A camera tray slides along two 10 mm rails under a hexacopter. One kind of bracket does two jobs: four hold the rails under the body, four hold the tray under the rails. That makes 2,400 a year.

Take the rail's axis as the datum. The flat plate that the bracket joins lies 14 mm away and is 2 or 3 mm thick. It is drilled for 2.2 x 9.5 mm tapping screws at 6 mm to one side of the axis and 2.2 mm to the other.

With the bracket slack, the rail must slide freely; tightened, it must not move. Crews tighten it with a 2 mm hexagon key that comes in square to the plate, 7.75 mm beside the rail's axis, on the side of the nearer screw. They have no room for a second tool. The worst pull between rail and plate is 80 N, with the tray far forward at full thrust.

Free when slack and fast when tight means a slit ring. The bore is 10.1 mm, and a 1.2 mm slit lets an M2.5 bolt close it. Moulded in PA6-GF30 along the rail, the ring, slit and ears come straight out of the tool. One slide forms the foot, its pilot holes and the bolt hole.

The bolt stands 7.75 mm beside the rail, where the key arrives. Its nut sits in a 5.1 mm trap between the foot's flat side and a small rib, so no spanner is needed. The two ears together are 16 mm high, for depth against bending at their roots. They are still the weak spot, so the bolt's torque must be limited to 0.2 N m, which puts at most about 400 N on them.

The foot has two 1.8 mm pilots, 8 mm deep, which share the 80 N pull. The one nearer the rail's axis takes 80 x 6 / 8.2 = 59 N. A slot between them cores out the thick middle. The bracket is 6 mm long along the rail.

CAD program (CadQuery, mm):

```python
"""Hanger. A slit clamp about the rail's axis z; its foot lies toward -y, its two ears toward +x."""

import math

import cadquery as cq

M25_CLEAR = 2.7
TAPPING_PILOT = 1.8
LEAD_IN = 0.3
DRAFT = 0.6
HANGER_W, HANGER_T, HANGER_H = 18, 6, 14
HANGER_BORE, HANGER_SLIT = 10.1, 1.2  # it slides freely on the rail until its bolt is tightened
HANGER_SIDE, HANGER_TRAP, HANGER_RIB = 5.2, 5.1, (1.5, 2)  # the flat side and a rib hold the bolt's M2.5 nut by two flats
HANGER_EARS, HANGER_BOLT = (HANGER_TRAP + HANGER_RIB[0], 16), HANGER_SIDE + HANGER_TRAP / 2
HANGER_SCREWS, HANGER_PILOT, HANGER_CORE = (-6, 2.2), 8, (5.5, 3)

radius = HANGER_W / 2
ear_x, ear_y = HANGER_SIDE + HANGER_EARS[0], HANGER_EARS[1] / 2
rib_x, rib_y = HANGER_SIDE + HANGER_TRAP, -ear_y - HANGER_RIB[1]

hanger = (
    cq.Workplane("XY")
    .moveTo(-radius, 0)
    .lineTo(-radius, -HANGER_H)
    .lineTo(HANGER_SIDE, -HANGER_H)
    .lineTo(HANGER_SIDE, -ear_y)
    .lineTo(rib_x, -ear_y)
    .lineTo(rib_x, rib_y)
    .lineTo(ear_x, rib_y)
    .lineTo(ear_x, ear_y)
    .lineTo(math.sqrt(radius**2 - ear_y**2), ear_y)
    .threePointArc((-radius * math.sqrt(0.5), radius * math.sqrt(0.5)), (-radius, 0))
    .close()
    .moveTo(sum(HANGER_SCREWS) / 2, -(HANGER_H + HANGER_BORE / 2) / 2)
    .slot2D(*HANGER_CORE, angle=90)
    .extrude(HANGER_T / 2, both=True)
)
for side in (">Z", "<Z"):
    hanger = (
        hanger.faces(side)
        .workplane(origin=(0, 0, 0))
        .cskHole(HANGER_BORE, HANGER_BORE + 2 * LEAD_IN, 90)
    )
hanger = hanger.cut(
    cq.Workplane("XY").box(HANGER_W, HANGER_SLIT, HANGER_T, centered=(False, True, True))
)
hanger = (
    hanger.faces("<Y")
    .workplane(origin=(0, 0, 0))
    .pushPoints([(x, 0) for x in HANGER_SCREWS])
    .hole(TAPPING_PILOT, HANGER_PILOT)
)
bolt_hole = (
    cq.Workplane("XZ", origin=(HANGER_BOLT, ear_y, 0))
    .circle(M25_CLEAR / 2)
    .extrude(HANGER_EARS[1], taper=-DRAFT)
)

result = hanger.cut(bolt_hole)
```
